Design the upper half of a toy scorpion's left pincer, including its fixed claw. A movable finger closes against that claw.

Datum: the finger's pivot (outward, forward) and the seam with the lower half (up), mm.
- Finger: hub 10.2 across, 0.2 to 7.0 up, tapered bore 5.08 to 5.22. Its root leaves the palm inward, about 18 wide, from 10 behind the pivot to 8 ahead, and 0.2 to 9.2 up. It opens 11 degrees and closes 14, and needs stops. A friction ring, 5 x 1.5, lies on the hub and must be squeezed to 1.2.
- Arm: a tongue 12 wide, 0 to 3.4 up, enters from behind, heading 12 degrees outward. Its screw is at (1.2, -12.8).
- Lower half: 2.3 mm screws come up through it at the pivot and at the tongue's screw; a 2 mm dowel, 2.5 high, stands at (-6.4, 27.9). At the pivot it has a socket 5.05 across, from 0.2 above the seam to 0.5 below; the finger rests on its rim.
- On top sits a disc 19.2 across, with two 2 mm pegs 7.3 from the pivot.

The child may lift the toy by the claw with 10 N. Quantity: 100,000 yearly.

The seam is the natural parting line. Finger window and tongue slot are notches in the rim there, so the ABS moulding needs no slides. The window's jambs stop the finger.

A boss comes down from the roof to 8.2 mm, which leaves the ring its 1.2 mm. From it a tapered journal, about 4.9 to 5.0 mm across, carries the finger and takes the lower half's screw. The boss would be a thick lump, so it is cored from above by a 5.6 mm hole that the disc hides. A second boss clamps the tongue.

The fixed claw arches 42 mm ahead of the pivot. It is hollow, with 1.3 mm walls like the palm, and the dowel's socket about halfway along it keeps the halves in line. Its two teeth are blunt, for children's fingers. Solid, the larger would be nearly 5 mm thick at its root, against walls of 1.3 mm, so it would sink and slow the moulding. Both are therefore cored from the seam, which leaves walls of 1.3 to 1.9 mm. The claw's own wall runs on across each core: the lower half has no teeth, and without that wall there would be a hole into the claw from below.

CAD program (build123d, mm):

```python
"""Left palm, in the toy's coordinates: x outward, y backward, z up from the floor. The brief's datum, the pivot at the seam, is at (65.9, -82.1, 17)."""

import math
from functools import cache
from build123d import *

ON = True
WALL = 1.4
DRAFT = 1.0
FINE_DRAFT = 0.6  # ribs, bosses and deep pockets
SHUT_OFF = 3  # edges of windows, where cavity and core meet
BLEND = 0.9  # how far the blend of a lofted corner runs along each wall: it is R0.65 at a right angle
PILOT = 1.8
BOSS = 4.4
GLUE_GAP = 0.12
RING_ROOM = 1.2


def polar(origin, distance, angle):
    return origin[0] + distance * math.cos(math.radians(angle)), origin[1] + distance * math.sin(math.radians(angle))


ARM_Z = 17
WRIST_AT, WRIST_TURN, TONGUE_W, TONGUE_T, WRIST_SCREW = (66, -64.1), 12, 12, 3.4, 5.3
DISC_AT = (65.9, -82.1)
DISC_TURN = 52
DISC_PEGS = 7.3
DISC_PEG_D = 2
PALM_Z, PALM_BOTTOM, PALM_WALL = 30, 12, 1.3
PALM = [(54.3, -66.6), (76.3, -61.9), (78.3, -75, ON), (80.9, -85.5), (66, -97.7), (60, -97), (54.5, -90), (53.2, -81, ON), (53.6, -72)]
PALM_RIB = [(75.8, -80), (78.6, -79.8), (79.7, -85), (75.2, -86.5)]
OUTER_CLAW = [((78.6, -84), (60.5, -89), 9.3), ((76, -96.5), (56.3, -96), 9.3), ((70, -107.3), (53.5, -103), 8.5), ((62, -115.8), (49, -110), 7.3),
              ((54, -120.7), (45, -115.5), 5.8), ((45.5, -123.3), (41.2, -119.3), 4.2), ((37.8, -124), (37, -122.4), 1.7)]  # back, cutting edge, height
INNER_CLAW = [((57.5, -71), (57.5, -87.5), 9), ((52.5, -72), (53.5, -90.3), 9), ((46, -74.8), (48, -94.3), 9), ((38, -81), (42.5, -97.8), 8.3),
              ((32, -89.5), (37, -101), 6.8), ((28.7, -98), (32, -103.6), 4.6), ((27.2, -105.3), (28, -106.2), 1.5)]
OUTER_TEETH = [((47.6, -104), 148, 8, 6.6), ((41, -113.3), 135, 7, 4.8)]  # tip, heading, width, height
FINGER_Z = 17.2
FINGER_HUB_Z = 24
FINGER_PIN = 5
FINGER_WINDOW = [(50, -70.6), (58, -69.1), (58, -91), (56.9, -94.8), (50, -96)]
CLAW_DOWEL = (59.5, -110)


def lean(height, angle=DRAFT):
    return abs(height) * math.tan(math.radians(angle))


def rect(x0, x1, y0, y1):
    return [(x0, y0), (x1, y0), (x1, y1), (x0, y1)]


def inset(outline, distance):
    """The outline offset inward, with mitred corners."""
    sides = [Vector(b[0] - a[0], b[1] - a[1]) for a, b in zip(outline, outline[1:] + outline[:1])]
    hand = math.copysign(1, sum(p[0] * side.Y - p[1] * side.X for p, side in zip(outline, sides)))
    normals = [Vector(-side.Y, side.X).normalized() * hand for side in sides]
    moves = [(a + b) * distance / (1 + a.dot(b)) for a, b in zip(normals[-1:] + normals, normals)]
    return [(x + move.X, y + move.Y, *mark) for (x, y, *mark), move in zip(outline, moves)]


def facets(rings, curved=()):
    """A ruled loft through rings of points in space, with true planes where it can; curved: the places in a ring that lie on curves."""
    count = len(rings[0])
    corners = [k for k in range(count) if k not in curved]
    runs = [[k % count for k in range(a, b + 1)] for a, b in zip(corners, corners[1:] + [corners[0] + count])]
    rings = [[Vector(p) for p in ring] for ring in rings]
    rims = [[Edge.make_spline([ring[k] for k in run], parameters=list(range(len(run)))) if len(run) > 2 else Edge.make_line(ring[run[0]], ring[run[1]]) for run in runs] for ring in rings]
    faces = [Face(Wire(rims[0])), Face(Wire(rims[-1]))]
    for lower, upper in zip(rims, rims[1:]):
        for run, low, up in zip(runs, lower, upper):
            a, b, c, d = low @ 0, low @ 1, up @ 1, up @ 0
            flat = len(run) == 2 and abs((c - a).cross(d - b).normalized().dot(b - a)) < 1e-7
            faces.append(Face(Wire.make_polygon([a, b, c, d])) if flat else Face.make_surface_from_curves(low, up))
    return Solid(Shell(faces))


def tiers(levels, plane=Plane.XY):
    """A loft through (height, outline) levels."""
    return facets([[plane.from_local_coords((x, y, z)) for x, y, *_ in outline] for z, outline in levels], [k for k, p in enumerate(levels[0][1]) if len(p) > 2])


def pad(outline, z0, z1, draft=DRAFT, plane=Plane.XY):
    """The outline at z0, extruded to z1 with draft."""
    return tiers([(z0, outline), (z1, inset(outline, lean(z1 - z0, draft)))], plane)


def cap(outline, z0, z1, z2, bevel):
    """Levels of a block that rises with draft to z1 and is bevelled from there to z2."""
    return [(z0, outline), (z1, inset(outline, lean(z1 - z0, 1.5))), (z2, inset(outline, bevel))]


def hollow(levels, wall, past=1.0):
    """Levels of the room inside a block that is open at its first level."""
    way = math.copysign(1, levels[-1][0] - levels[0][0])
    room = [(z - way * wall * (1 if k == len(levels) - 1 else 0.4), inset(outline, wall)) for k, (z, outline) in enumerate(levels)]
    return [(levels[0][0] - way * past, inset(levels[0][1], wall - lean(past))), *room[1:]]


def blended(rings, curved=(), creases=(), corners=(), reach=BLEND, floor=False):
    """A loft like facets, but round at creases (numbers of rings) and corners (places in a ring). With floor, the last ring only shows where the floor lies."""
    def spans(count, poles, places):
        """The runs of a row of points, once each of the places has become the pole of a short curve."""
        marks = [mark for k in range(count) for mark in ((False, True, False) if k in places else (k in poles,))]
        ends = [k for k, mark in enumerate(marks) if not mark]
        return [[k % len(marks) for k in range(a, b + 1)] for a, b in zip(ends, ends[1:] + [ends[0] + len(marks)])]

    def toward(row, other):
        share = min(reach * len(row) / sum((q - p).length for p, q in zip(row, other)), 0.45)
        return [p + (q - p) * share for p, q in zip(row, other)]

    count, poles = len(rings[0]), []
    for k in curved:
        poles += [k] * (k - 1 not in poles)
    net = [[Vector(p) * 2 - (Vector(ring[k - 1]) + Vector(ring[(k + 1) % count])) / 2 if k in poles else Vector(p) for k, p in enumerate(ring)] for ring in rings]
    net = [row for k, ring in enumerate(net) for row in ((toward(ring, net[k - 1]), ring, toward(ring, net[k + 1])) if k in creases else (ring,))]
    net = [[q for k, p in enumerate(ring) for q in (toward([p], [ring[k - 1]]) + [p] + toward([p], [ring[(k + 1) % count]]) if k in corners else [p])] for ring in net]
    bands, runs = spans(len(rings), (), creases)[:-1 - floor], spans(count, poles, corners)
    curve = lambda points: Edge.make_bezier(*points) if len(points) > 2 else Edge.make_line(*points)
    faces = [Face(Wire([curve([net[end][k] for k in run]) for run in runs])) for end in (0, bands[-1][-1])]
    for patch in ([[net[row][k] for k in run] for row in band] for band in bands for run in runs):
        normal = (patch[-1][-1] - patch[0][0]).cross(patch[-1][0] - patch[0][-1]).normalized()
        flat = all(abs(normal.dot(p - patch[0][0])) < 1e-7 for row in patch for p in row)
        sides = (patch[0], [row[-1] for row in patch], patch[-1], [row[0] for row in patch])
        faces.append(Face(Wire([curve(side) for side in sides])) if flat else Face.make_bezier_surface(patch))
    return Solid(Shell(faces))


def basin(levels, reach=BLEND):
    """A room through (height, outline) levels, open at the first, with its floor and every marked crease and corner blended."""
    rings = [[Vector(x, y, z) for x, y, *_ in outline] for z, outline in [*levels, (levels[-1][0], inset(levels[-1][1], 2 * reach))]]
    count, curved = len(rings[0]), [k for k, p in enumerate(levels[0][1]) if len(p) > 2]
    marked = lambda a, b, c: (b - a).get_angle(c - b) > 25
    creases = [k for k in range(1, len(levels)) if any(map(marked, *rings[k - 1:k + 2]))]
    corners = [k for k in range(count) if k not in curved and any(marked(ring[k - 1], ring[k], ring[(k + 1) % count]) for ring in rings[:-1])]
    return blended(rings, curved, creases, corners, reach, True)


def post(at, d, z0, z1, draft=FINE_DRAFT, plane=Plane.XY):
    """A boss or core pin from z0 to its free end at z1, where it is d across."""
    base = Plane(plane.from_local_coords((at[0], at[1], z0)), plane.x_dir, plane.z_dir * math.copysign(1, z1 - z0))
    return Solid.make_cone(d / 2 + lean(z1 - z0, draft), d / 2, abs(z1 - z0), base) if draft else Solid.make_cylinder(d / 2, abs(z1 - z0), base)


def bore(at, d, z0, z1, plane=Plane.XY):
    return post(at, d, z0, z1, 0, plane)


def pilot(at, mouth, end, plane=Plane.XY):
    """The tapered hole in which a screw cuts its thread."""
    return post(at, PILOT - lean(end - mouth, FINE_DRAFT), mouth, end, plane=plane)


def cut(*tools):
    add(list(tools), mode=Mode.SUBTRACT)


def arch(back, edge, height, tilt=Vector()):
    """A round-shouldered section that stands on the line from back to edge."""
    rise = Vector(0, 0, height * 4 / 3) + tilt * abs(height)
    return Wire([Edge.make_bezier(back, back + (edge - back) * 0.05 + rise, edge + (back - edge) * 0.05 + rise, edge), Edge.make_line(edge, back)])


WRIST = Plane((*WRIST_AT, 0)).rotated((0, 0, WRIST_TURN))
WRIST_SCREW_AT = polar(WRIST_AT, WRIST_SCREW, WRIST_TURN - 90)


def at_wrist(outline):
    return [tuple(WRIST.from_local_coords(p))[:2] for p in outline]


def claw(rows, z, rise, wall=0.0, closed=False):
    """A claw that stands on z, its heights times rise; with a wall, its room."""
    way, sections = math.copysign(1, rise), []
    rows = rows[:-1] if wall else rows
    for k, (back, edge, height) in enumerate(rows):
        back, edge = Vector(*back, z - way * 0.3 * bool(wall)), Vector(*edge, z - way * 0.3 * bool(wall))
        across = (edge - back).normalized()
        ahead = Vector(-across.Y, across.X)
        ahead *= math.copysign(1, ahead.dot(Vector(*rows[min(k + 1, len(rows) - 1)][0]) - Vector(*rows[max(k - 1, 0)][0])))
        step = ahead * wall * (closed and k == 0)
        tilt = ahead * lean(1, 4) * ((k == 0) - (k == len(rows) - 1))
        sections.append(arch(back + across * wall * 1.1 + step, edge - across * wall * 1.1 + step, height * rise - way * (wall - 0.3 * bool(wall)), tilt))
    return Solid.make_loft(sections)


def tooth(tip, heading, width, height, z, wall=0.0):
    """A blunt tooth that swells out of a claw's cutting edge; with a wall, its room, which stays low at the root, under the claw's back."""
    root = 0.85 if wall else 1
    rows = [(polar(tip, -behind - wall * 0.35, heading), width * wide / 2, height * high) for behind, wide, high in ((7.5, 1.35, root), (4.2, 1.25, 0.85), (1.4, 0.8, 0.55), (0, 0.4, 0.3))]
    return claw([(polar(at, half, heading + 90), polar(at, half, heading - 90), high) for at, half, high in rows], z, 1, wall)


def tooth_pockets(tip, heading, width, height):
    """A tooth's room, parted by the claw's own wall, which closes the seam with the lower half."""
    edge_wall = pad(rect(-5.75, -4.3, -6, 6), ARM_Z + 6, ARM_Z - 1, FINE_DRAFT, Plane((*tip, 0)).rotated((0, 0, heading)))
    return tooth(tip, heading, width, height, ARM_Z, PALM_WALL).cut(edge_wall).solids()


def palm_levels(way):
    return cap(PALM, ARM_Z, 27.8, PALM_Z, 1.7) if way > 0 else cap(PALM, ARM_Z, 14.2, PALM_BOTTOM, 2)


@cache
def palm_room(way, wall):
    return (tiers if way > 0 else basin)(hollow(palm_levels(way), wall)).fuse(claw(OUTER_CLAW, ARM_Z, 1 if way > 0 else -0.5, wall))


def palm_notches():
    """Where the finger and the arm's tongue pass through the palm's wall."""
    return [pad(inset(FINGER_WINDOW, -0.08), ARM_Z - 0.5, FINGER_Z + INNER_CLAW[0][2] + 0.4, SHUT_OFF),
            pad(at_wrist(rect(-TONGUE_W / 2 - 0.25, TONGUE_W / 2 + 0.25, -3, 1.5)), ARM_Z - 0.5, ARM_Z + TONGUE_T + 0.1, SHUT_OFF)]


def disc_pegs(centre, angle):
    return [polar(centre, DISC_PEGS, angle + side) for side in (90, -90)]


def disc_hollow(wall=0.0):
    """Cores the finger's boss from above, where the disc hides it."""
    return post(DISC_AT, 5.6 + 2 * wall, PALM_Z + 1, FINGER_HUB_Z + RING_ROOM + WALL - wall)


def cuff():
    return at_wrist([(7, -2.6), (11.6, -2.6), (12.6, -1.5), (12.4, -0.05), (7, -0.05)])


@cache
def make_left_palm():
    with BuildPart() as palm:
        add([tiers(palm_levels(1)), claw(OUTER_CLAW, ARM_Z, 1), tiers(cap(cuff(), ARM_Z, 26.5, 28.5, 0.7))])
        add([tooth(*row, ARM_Z) for row in OUTER_TEETH])
        add(pad(PALM_RIB, PALM_Z - 2.4, PALM_Z + 0.5, 12))
        cut(palm_room(1, PALM_WALL), *palm_notches(), *[pocket for row in OUTER_TEETH for pocket in tooth_pockets(*row)])
        add(post(DISC_AT, 8.4, PALM_Z - 0.7, FINGER_HUB_Z + RING_ROOM))  # thrust face for the finger's ring; the journal comes next
        add([post(DISC_AT, FINGER_PIN - 0.15, PALM_Z - 0.7, ARM_Z - 0.5), post(WRIST_SCREW_AT, BOSS, PALM_Z - 0.7, ARM_Z + TONGUE_T), post(CLAW_DOWEL, 4.2, ARM_Z + 7, ARM_Z)])
        cut(disc_hollow(), pilot(DISC_AT, ARM_Z - 1, PALM_Z - 3), pilot(WRIST_SCREW_AT, ARM_Z, PALM_Z - 3), post(CLAW_DOWEL, 2.05, ARM_Z, ARM_Z + 4.5))
        add([post(at, DISC_PEG_D + 2, PALM_Z - 0.7, PALM_Z - 3) for at in disc_pegs(DISC_AT, DISC_TURN)])
        cut(*[bore(at, DISC_PEG_D + GLUE_GAP, PALM_Z - 4, PALM_Z) for at in disc_pegs(DISC_AT, DISC_TURN)])
    return palm.part


result = make_left_palm()
```
